Four of these bolts hold an aluminium servo motor together, which makes 48,000 a year. From the seat under its head, each passes 107.3 mm of aluminium through a 4.3 mm hole and then meets an M4 thread 11.5 mm deep; the head has a pocket 7.5 mm across and 4.2 mm deep and must not stand out of it. Each must clamp with 1.75 kN at 20 °C and survive the motor at 107 °C, where the aluminium grows, in a dry but unpainted joint.

Heat sets the strength. Over 107.3 mm the aluminium outgrows the steel by 107.3 × 11.5 × 10⁻⁶ × 87 = 0.11 mm, which adds up to 2.1 kN. The 3.55 mm shank then carries 3,850 / 9.9 = 390 MPa. The thread is the weakest section, with a stress area of 8.78 mm², and carries 3,850 / 8.78 = 440 MPa, still well under the 640 MPa yield of class 8.8. A slim shank helps, because it stretches for less force. Length doesn't, because the growth rises with it.

At this number the bolt is cold headed from 23MnB4, its thread rolled, then hardened and zinc plated. The shank is left at the rolling diameter, and rolling raises the thread from it to 4 mm.

A length of 116 mm puts 8.7 mm of thread in the aluminium, over twice the diameter, and stays 2.8 mm clear of the thread's end. The thread is 14 mm long, so it starts before the joint. The head is 7 mm across and 4 mm high, with a 3 mm hexagon socket.

The part in OpenSCAD (millimetres):

```openscad
// Tie bolt. Longer than stock screws: the thread is rolled up from the shank.

$fn = 96;

TOOL_R = 0.2;  // fillet under the head
TIE_D = 4;
// head as ISO 4762 M4
TIE_HEAD = 7;
TIE_KEY = 3;
TIE_SOCKET = 2.2;
HEAD_R = 0.4;  // rounding of the head's top edge
// tightened to 1.4 N m
TIE_LENGTH = 116;
TIE_SHANK = 3.55;
TIE_ROLLED = 14;

eps = 0.01;

shank = TIE_SHANK / 2;
thread = TIE_D / 2;
run_out = TIE_ROLLED - TIE_LENGTH;

// Points on an arc about c, from angle a to angle b.
function arc(c, r, a, b, steps = 24) =
    [for (i = [0:steps]) let (t = a + (b - a) * i / steps) c + r * [cos(t), sin(t)]];

// A half section for a revolve about Z, through (r, z).
module profile() {
    polygon(concat(
        [[0, TIE_D]],
        arc([TIE_HEAD / 2 - HEAD_R, TIE_D - HEAD_R], HEAD_R, 90, 0),
        [[TIE_HEAD / 2, 0]],
        arc([shank + TOOL_R, -TOOL_R], TOOL_R, 90, 180),
        [
            [shank, run_out],
            [thread, run_out],
            [thread, -TIE_LENGTH],
            [0, -TIE_LENGTH]
        ]
    ));
}

module socket() {
    translate([0, 0, TIE_D - TIE_SOCKET])
        cylinder(r = TIE_KEY / 2 / cos(30), h = TIE_SOCKET + eps, $fn = 6);
}

difference() {
    rotate_extrude() profile();
    socket();
}
```
